- One of two parallel plates that hold a camera gimbal's tilt motor; this one is on the camera's side. Datum: the tilt axis, x forward, y up.
- Five round posts, 8 mm in diameter with M3 threads, join the plates at (−4, ±49), (−38, ±34) and (−52, 0) mm.
- Two clamps on a 22 mm tube along x lie between the plates at x = −96 and −63 mm, each with M3 bolts at y = ±15.5 mm.
- The 88 mm motor is fixed to the other plate; its turning face stops 4 mm short of this one. A 32 mm hub passes through to the camera cradle, which sweeps past 9 mm beyond the posts' ends. Bolt heads take 3 mm.
- The motor's windings need air.
- In a 3 g landing about 27 N acts at the axis, shared by both plates. 100 a year.

Nearly all the load lies in the plate's own plane, so 2.5 mm phenolic laminate will do. At x = −57 mm, where the plate is 52 mm high, 13.5 N bends it with under 1 MPa, and the narrower arms in front see only a few. With the bolt heads it takes 5.5 of the 9 mm before the cradle.

The hub needs a small hole, but I open the plate to 86 mm so that air reaches the motor. That is close to the most it can be: the nearest posts' ends begin 45 mm from the axis, and they keep their full seat with 2 mm to spare.

The opening runs out at the front and leaves two arms, each with rounded ears round its posts. From there the outline sweeps in to a narrow tail over the tube's clamps, with a 16 mm window between them. Drilling and routing from sheet needs no tool of its own.

The model, in FreeCAD:

```python
"""Inner cheek."""

import FreeCAD as App
import Part
from FreeCAD import Vector

GIMBAL_T = 2.5
M3_CLEAR = 3.4
CLAMP_PITCH = 31
CHEEK_CLAMPS, CHEEK_EARS, CHEEK_REAR_POST = (-96, -63), [(-4, 49), (-38, 34)], (-52, 0)  # about the tilt axis
CHEEK_OUTLINE = [(2, 55.5, 6), (-14, 54, 30), (-42, 40, 8), (-57, 22.5, 34), (CHEEK_CLAMPS[0] - 7, 22, 3)]  # corners and their radii: two ears, and a scallop down to the tail
CHEEK_OPENING_D = 86
CHEEK_WINDOW_D = 16


def both_sides(points):
    return [*points, *((x, -y, *more) for x, y, *more in reversed(points))]


def contoured(corners, thickness):
    """A polygonal plate whose corners (x, y, radius) are each rounded by their own radius."""
    points = [Vector(x, y, 0) for x, y, radius in corners]
    plate = Part.Face(Part.makePolygon(points + points[:1])).extrude(Vector(0, 0, thickness))
    for x, y, radius in corners:
        middle = Vector(x, y, thickness / 2)
        plate = plate.makeFillet(radius, [e for e in plate.Edges if e.CenterOfMass.distanceToPoint(middle) < 1e-3])
    return plate


def holes(points, diameter=M3_CLEAR):
    """Cutters for round holes through the plate."""
    return [Part.makeCylinder(diameter / 2, GIMBAL_T + 2, Vector(x, y, -1)) for x, y in points]


CHEEK_SCREWS = [(x, side * CLAMP_PITCH / 2) for x in CHEEK_CLAMPS for side in (-1, 1)]
CHEEK_POSTS = [*both_sides(CHEEK_EARS), CHEEK_REAR_POST]

cheek = contoured(both_sides(CHEEK_OUTLINE), GIMBAL_T)
cheek = cheek.cut(holes([(0, 0)], CHEEK_OPENING_D)[0])
opening_ends = [
    e for e in cheek.Edges
    if abs(e.CenterOfMass.x - CHEEK_OUTLINE[0][0]) < 1e-3
    and abs(e.CenterOfMass.y) < CHEEK_OPENING_D / 2
    and abs(e.CenterOfMass.z - GIMBAL_T / 2) < 1e-3
]
cheek = cheek.makeFillet(4, opening_ends)
cheek = cheek.cut(holes([(sum(CHEEK_CLAMPS) / 2, 0)], CHEEK_WINDOW_D) + holes(CHEEK_POSTS + CHEEK_SCREWS))

result = cheek
Part.show(result)
```
